A drone's camera hangs between two upright side pieces, and its user sets the angle by hand. Design the side piece; the same one serves left and right.

- It stands between two plates 25 mm apart, 4 mm thick below and 2 mm above. Each has a slot 1.7 x 7.8 mm to locate it, one straight above the other. The slots for the left and right pieces are 20.5 mm apart, centre to centre.
- The camera is 19 mm wide and weighs 6 g, with an M2 thread 3.2 mm deep in each side.
- Datum: slot centre, on the lower plate. The camera's pivot is 12.5 mm up and 2.5 mm forward, and must be able to move back by 4 mm.
- The angle must hold at 10 g, about 0.6 N, and be freed with one hex key.
- 6,000 a year, at low cost.

I rout this from 1.5 mm phenolic laminate, which enters the 1.7 mm slots with 0.2 mm of play. Tabs 7.6 mm long pass through both plates, so the cheek needs no screws of its own. Small round reliefs beside the tabs let the shoulders seat flat.

The camera's screw clamps the cheek against the camera, and friction holds the angle. An M2 x 4 screw leaves 2.5 mm in the camera's thread. The middle slot is 7.2 mm long and 2.1 mm wide, which lets the pivot move back more than 4 mm.

Two more slots, 9 mm long below and 5.4 mm above, take out mass. The sides draw in towards the upper part and leave about 1.7 mm beside the slots at the narrowest place. A hard knock will turn the camera, which I prefer to a broken cheek.

The part in CadQuery (millimetres):

```python
"""Camera cheek. Lies flat; y is its height above the bottom plate."""

import cadquery as cq

M2_CLEAR = 2.1
PLATE_T = 4
TOP_T = 2
CHEEK_T = 1.5
POST_L = 25
TAB_L = 7.6
RELIEF_W = 1.1
CHEEK_EDGE = [(7, 0, 0), (4.7, 18, 30), (6.8, POST_L, 0)]  # half width, height, radius
CHEEK_SLOTS, CHEEK_SLOT_PITCH = (9, 7.2, 5.4), 6.3  # lengths from the lowest up

tab, tip = TAB_L / 2, 0.5
foot, waist, head = CHEEK_EDGE
relief = RELIEF_W / 2

cheek = (
    cq.Workplane("XY")
    .moveTo(0, -PLATE_T)
    .lineTo(tab, -PLATE_T)
    .lineTo(tab, 0)
    .threePointArc((tab + relief, relief), (tab + RELIEF_W, 0))  # the tabs' shoulders seat flat
    .lineTo(*foot[:2])
    .lineTo(*waist[:2])
    .lineTo(*head[:2])
    .lineTo(tab + RELIEF_W, POST_L)
    .threePointArc((tab + relief, POST_L - relief), (tab, POST_L))
    .lineTo(tab, POST_L + TOP_T)
    .lineTo(0, POST_L + TOP_T)
    .mirrorY()
    .extrude(CHEEK_T)
)
cheek = cheek.edges("|Z and (<Y or >Y)").fillet(tip)
cheek = cheek.edges(
    cq.selectors.BoxSelector(
        (-waist[0] - 0.5, waist[1] - 0.5, 0), (waist[0] + 0.5, waist[1] + 0.5, CHEEK_T)
    )
).fillet(waist[2])

for k, length in enumerate(CHEEK_SLOTS):
    slot = (
        cq.Workplane("XY")
        .center(0, POST_L / 2 + (k - 1) * CHEEK_SLOT_PITCH)
        .slot2D(length, M2_CLEAR)
        .extrude(CHEEK_T)
    )
    cheek = cheek.cut(slot)

result = cheek
```
